A drone's detachable arm, a 32 mm tube, needs an end that plugs into the hull's socket and takes 37 N m of bending at its face (z = 0, outward positive). The socket has a 35 H7 bore 34 mm deep and a 4 mm dowel, 13 mm off axis, 220 degrees anticlockwise from straight down, seen from outside, that reaches to z = -9 and marks anticlockwise rotors; a collar with an M46 x 1.5 thread and a 37.5 mm hole in its 3 mm end wall slides on from the tube's side and pulls the arm home. An 18 mm electrical contact with two M2 screws at 13 mm radius sits in the nose, a 32 x 1.5 O-ring keeps rain from it, a 35 x 1.5 O-ring drags on the collar's hole, and a 2 mm pin from above clocks the tube. We need 1,200 a year.

Everything but the dowel, screw and pin holes is round, so I turn it from 6061-T6.

A 34.96 mm pilot, 26 mm long, slides into the socket and carries the bending with a 3 mm flange. The flange is 43 mm across, small enough to pass the collar's thread yet wide enough for its end wall to pull on. Behind it a 37 mm sleeve supports the tube to z = 29.

The tube is bonded in a 32.2 mm bore, hollowed in the middle of the sleeve to save weight. The rain seal's groove is 32.5 mm across at its floor; over that bore it would leave 0.15 mm of metal. So it lies round the 4.5 mm web at the nose, with 1 mm between groove and tube seat.

The web also holds the contact and the dowel's 4.06 mm hole, countersunk to 6 mm so that the dowel finds it. The second groove, just behind the flange, holds the ring that rubs on the collar.

CAD program (FreeCAD, mm):

```python
"""Arm spigot CCW; z points outward along the arm, x straight down."""

import math
import FreeCAD as App
import Part
from FreeCAD import Vector

GLUE = 0.1  # bond line
PIN_PRESS = 0.02  # the tube pin's hole is reamed so much under size
PILOT_D, PILOT_PLAY, PILOT_L = 35, 0.04, 26  # H7 bore
SPIGOT_FLANGE_D, SPIGOT_FLANGE_T, SPIGOT_WEB = 43, 3, 4.5
SLEEVE_D, SLEEVE_END = 37, 29
SLEEVE_RELIEF = (35, 24, 7)
RELIEF_RAMP = 30
DRAG_AT, DRAG_GROOVE_D = 4.7, 35  # the O-ring whose friction locks the collar
SEAL_AT, SEAL_GROOVE_D, SEAL_GROOVE_W = -23.5, 32.5, 2
CONTACT_HOLE = 18.5
WEB_CIRCLE = 13
KEY_D = 4
KEY_SINK = 6
KEY_ANGLES = {"CW": 140, "CCW": 220}  # the dowel's place keeps an arm out of the sockets of the other spin
TUBE_PIN_AT = -15
TUBE_PIN_D = 2
CONTACT_SCREWS = [(0, WEB_CIRCLE), (0, -WEB_CIRCLE)]
TUBE_D = 32


def sin(angle):
    return math.sin(math.radians(angle))


def cos(angle):
    return math.cos(math.radians(angle))


def tan(angle):
    return math.tan(math.radians(angle))


def turned(profile):
    """A solid of revolution about z, through (diameter, z) points."""
    points = [Vector(d / 2, 0, z) for d, z in profile]
    face = Part.Face(Part.makePolygon(points + points[:1]))
    return face.revolve(Vector(0, 0, 0), Vector(0, 0, 1), 360)


def rod(d, start, end):
    """A cylinder between two points."""
    way = Vector(*end) - Vector(*start)
    return Part.makeCylinder(d / 2, way.Length, Vector(*start), way)


def annulus(inner, outer, low, high):
    return turned([(inner, low), (outer, low), (outer, high), (inner, high)])


def relief(bore, d, start, end):
    """A hollow in a bore, whose ramps lead the mating piece from land to land."""
    ramp = (d - bore) / 2 / tan(RELIEF_RAMP)
    return [(bore, start), (d, start - ramp), (d, end + ramp), (bore, end)]


KEYS = {spin: (WEB_CIRCLE * cos(angle), WEB_CIRCLE * sin(angle)) for spin, angle in KEY_ANGLES.items()}
SPIGOT_NOSE = [(PILOT_D - PILOT_PLAY - 1, -PILOT_L), (PILOT_D - PILOT_PLAY, 0.5 - PILOT_L), (PILOT_D - PILOT_PLAY, 0), (SPIGOT_FLANGE_D, 0), (SPIGOT_FLANGE_D, SPIGOT_FLANGE_T)]
SPIGOT_SLEEVE = [(SLEEVE_D, SPIGOT_FLANGE_T), (SLEEVE_D, SLEEVE_END - 4), (SLEEVE_D - 2.6, SLEEVE_END)]
SPIGOT_BORE = [(TUBE_D + 0.8, SLEEVE_END), (TUBE_D + 2 * GLUE, SLEEVE_END - 0.5), (TUBE_D + 2 * GLUE, SPIGOT_WEB - PILOT_L), (CONTACT_HOLE, SPIGOT_WEB - PILOT_L)]
KEY_HOLE = KEY_D + 0.06
spin = "CCW"

spigot = turned([(CONTACT_HOLE, -PILOT_L), *SPIGOT_NOSE, *SPIGOT_SLEEVE, *SPIGOT_BORE])
spigot = spigot.cut(turned(relief(TUBE_D + 2 * GLUE, *SLEEVE_RELIEF)))
for floor, z in ((SEAL_GROOVE_D, SEAL_AT), (DRAG_GROOVE_D, DRAG_AT)):
    spigot = spigot.cut(annulus(floor, SLEEVE_D + 1, z - SEAL_GROOVE_W / 2, z + SEAL_GROOVE_W / 2))

key = Vector(*KEYS[spin], -PILOT_L)
spigot = spigot.cut(Part.makeCylinder(KEY_HOLE / 2, SPIGOT_WEB + 1, key))
spigot = spigot.cut(Part.makeCone(KEY_SINK / 2, KEY_HOLE / 2, (KEY_SINK - KEY_HOLE) / 2, key))

for x, y in CONTACT_SCREWS:
    spigot = spigot.cut(rod(2, (x, y, -PILOT_L - 1), (x, y, SPIGOT_WEB - PILOT_L + 1)))  # M2
spigot = spigot.cut(rod(TUBE_PIN_D - PIN_PRESS, (0, 0, TUBE_PIN_AT), (-PILOT_D, 0, TUBE_PIN_AT)))

result = spigot
Part.show(result)
```
